Please design the shaft of a servo motor with a holding brake, 10,000 a year. Stations are from the mounting face, positive to the rear.

- Output end: 19 k6, from -40 to 0, M6 centre thread, square shoulder at 0.
- Lip seal for 20 mm, 1 to 8.
- Bearing 6204 (bore 20), 10 to 24, fixed both ways.
- Rotor packs, bore 22 H7, 34 to 121.1, shrunk on without a key; balance rings, bore 21.97, 4 mm long at each end.
- Brake hub, bore 18 H7, keyway 6 x 1.6, 131 to 147.
- Bearing 6202 (bore 15), 167 to 178.
- Spacer and resolver rotor, bore 12, 178 to 200; M10 x 1 nut, 5 thick.

Loads: 16 N m from the packs to the output end, 5.3 N m at the hub, 450 N across at -20. Speed is 5,000 rpm. The end cover leaves room to 207.5.

Every ring has to slide to its place from one end, so the diameters fall both ways from a single 25 mm collar between 24 and 30. The collar stops the front bearing on one side and the first balance ring on the other.

C45 bar is turned, then induction hardened and ground, as the seats need limits of a few thousandths. Strength is no problem: at the front bearing, 450 N x 37 mm / 785 mm³ gives 21 MPa.

The rotor seat is 22.04 h5, which leaves 0.010 to 0.040 mm of interference in the packs. Behind it a 21.5 mm neck lets them pass freely.

The output shoulder is only 0.5 mm high, so a relief 0.15 mm deep beside it lets the grinding wheel run out and keeps it square. Grooves 0.5 mm deep take circlips at the front bearing and hub. A milled pocket, 14 x 6 x 2.5 mm, holds the hub's key.

The part in FreeCAD (millimetres):

```python
"""Shaft."""

import math
import FreeCAD as App
import Part
from FreeCAD import Vector

EDGE = 0.5  # usual chamfer
FRONT_BEARING = (20, 47, 14, 28.6)  # bore, outside, width, inner ring
FRONT_BEARING_AT = 10
FRONT_BEARING_END = FRONT_BEARING_AT + FRONT_BEARING[2]
SHAFT_GROOVE_W = 1.3
SHAFT_GROOVE_DEPTH = 0.5
STACK_AT = 34
ROWS = 3
ROTOR_SHEET, PACK = 1.21, 24  # the rotor's flux is nearly steady, so plain sheet serves
ROW_L = PACK * ROTOR_SHEET
ROTOR_END = STACK_AT + ROWS * ROW_L
ROTOR_BORE = 22
ROTOR_PRESS = 0.04
RING_T = 4
SHAFT_D, SHAFT_L, SHAFT_CHAMFER = 19, 40, 1
SHOULDER_RELIEF, SHOULDER_EDGE = 0.15, 0.1  # the shoulder is square and lies in the mounting face; the wheel runs out in the relief
CENTRE_MOUTH, CENTRE_BORE, CENTRE_BORE_L, CENTRE_THREAD, CENTRE_THREAD_L, CENTRE_DRILL_L = 9.6, 6.4, 5, 6, 16, 21
COLLAR_D, COLLAR_END = 25, STACK_AT - RING_T
SEAT_END = ROTOR_END + RING_T + EDGE
NECK_D = 21.5
HUB_BORE, HUB_AT, HUB_L = 18, 131, 16
HUB_END = HUB_AT + HUB_L
KEY_W = 6
KEY_L = 14
KEY_DEPTH = 2.5
KEY_AT = HUB_AT + HUB_L / 2
REAR_BEARING = (15, 35, 11, 21.4)  # 6202
REAR_BEARING_AT = 167
REAR_BEARING_END = REAR_BEARING_AT + REAR_BEARING[2]
JOURNAL_END = REAR_BEARING_END - EDGE
TAIL_D = 12
TAIL_END = 197.5
TAIL_THREAD = 10
SHAFT_END = 206.3
TAIL_RELIEF_D, TAIL_RELIEF_W, TAIL_CENTRE = 8.5, 2, 4
SEAT_FIT, SLIP = 0.008, 0.02  # shaft end k6 and bearing seats k5; sliding seats f7
TAP_DRILL = {2.5: 2.05, 3: 2.5, 4: 3.3, 6: 5}


def tan(angle):
    return math.tan(math.radians(angle))


def section(points):
    """Half a section of (radius, z) points, to be revolved about z."""
    corners = [Vector(r, 0, z) for r, z in points]
    return Part.Face(Part.makePolygon(corners + corners[:1]))


def shaft_profile():
    """The shaft's outline from its front face to its tail."""
    end, front, seat = (SHAFT_D + SEAT_FIT) / 2, (FRONT_BEARING[0] + SEAT_FIT) / 2, (ROTOR_BORE + ROTOR_PRESS) / 2
    hub, journal, tail = (HUB_BORE - SLIP) / 2, (REAR_BEARING[0] + SEAT_FIT) / 2, (TAIL_D - SLIP) / 2
    clip_1, clip_2 = FRONT_BEARING_AT - SHAFT_GROOVE_W, HUB_END + SHAFT_GROOVE_W
    relief, groove_1, groove_2 = SHAFT_D / 2 - SHOULDER_RELIEF, FRONT_BEARING[0] / 2 - SHAFT_GROOVE_DEPTH, HUB_BORE / 2 - SHAFT_GROOVE_DEPTH
    return [(end - SHAFT_CHAMFER, -SHAFT_L), (end, SHAFT_CHAMFER - SHAFT_L), (end, -SHAFT_GROOVE_W),
            (relief, -SHAFT_GROOVE_W), (relief, 0), (front - SHOULDER_EDGE, 0), (front, 3 * SHOULDER_EDGE),
            (front, clip_1), (groove_1, clip_1), (groove_1, FRONT_BEARING_AT), (front, FRONT_BEARING_AT), (front, FRONT_BEARING_END),
            (COLLAR_D / 2, FRONT_BEARING_END), (COLLAR_D / 2, COLLAR_END), (seat, COLLAR_END), (seat, SEAT_END), (NECK_D / 2, SEAT_END + 1),
            (NECK_D / 2, HUB_AT), (hub, HUB_AT), (hub, HUB_END), (groove_2, HUB_END), (groove_2, clip_2), (hub, clip_2),
            (hub, REAR_BEARING_AT - 0.3), (hub - 0.3, REAR_BEARING_AT), (journal, REAR_BEARING_AT), (journal, JOURNAL_END - EDGE), (journal - EDGE, JOURNAL_END),
            (tail, JOURNAL_END), (tail, TAIL_END - EDGE), (tail - EDGE, TAIL_END), (TAIL_RELIEF_D / 2, TAIL_END), (TAIL_RELIEF_D / 2, TAIL_END + TAIL_RELIEF_W),
            (TAIL_THREAD / 2, TAIL_END + TAIL_RELIEF_W), (TAIL_THREAD / 2, SHAFT_END - 0.7), (TAIL_THREAD / 2 - 0.7, SHAFT_END)]


cone, core = (CENTRE_MOUTH - CENTRE_BORE) / 2 / tan(30), TAP_DRILL[CENTRE_THREAD] / 2
centre = [(0, CENTRE_DRILL_L + core * tan(20)), (core, CENTRE_DRILL_L), (core, CENTRE_THREAD_L), (CENTRE_THREAD / 2, CENTRE_THREAD_L),
          (CENTRE_THREAD / 2, CENTRE_BORE_L + 0.1), (CENTRE_BORE / 2, CENTRE_BORE_L), (CENTRE_BORE / 2, cone), (CENTRE_MOUTH / 2, 0)]
profile = section([*[(r, z - SHAFT_L) for r, z in centre], *shaft_profile(), (TAIL_CENTRE / 2, SHAFT_END), (0, SHAFT_END - TAIL_CENTRE / 2 / tan(30))])
shaft = profile.revolve(Vector(0, 0, 0), Vector(0, 0, 1), 360)

floor, side, straight = HUB_BORE / 2 - KEY_DEPTH, KEY_W / 2, (KEY_L - KEY_W) / 2
a = Vector(floor, -side, KEY_AT - straight)
b = Vector(floor, side, KEY_AT - straight)
c = Vector(floor, side, KEY_AT + straight)
d = Vector(floor, -side, KEY_AT + straight)
keyway = Part.Wire([
    Part.Arc(a, Vector(floor, 0, KEY_AT - KEY_L / 2), b).toShape(),
    Part.LineSegment(b, c).toShape(),
    Part.Arc(c, Vector(floor, 0, KEY_AT + KEY_L / 2), d).toShape(),
    Part.LineSegment(d, a).toShape(),
])
shaft = shaft.cut(Part.Face(keyway).extrude(Vector(KEY_W, 0, 0)))

result = shaft
Part.show(result)
```
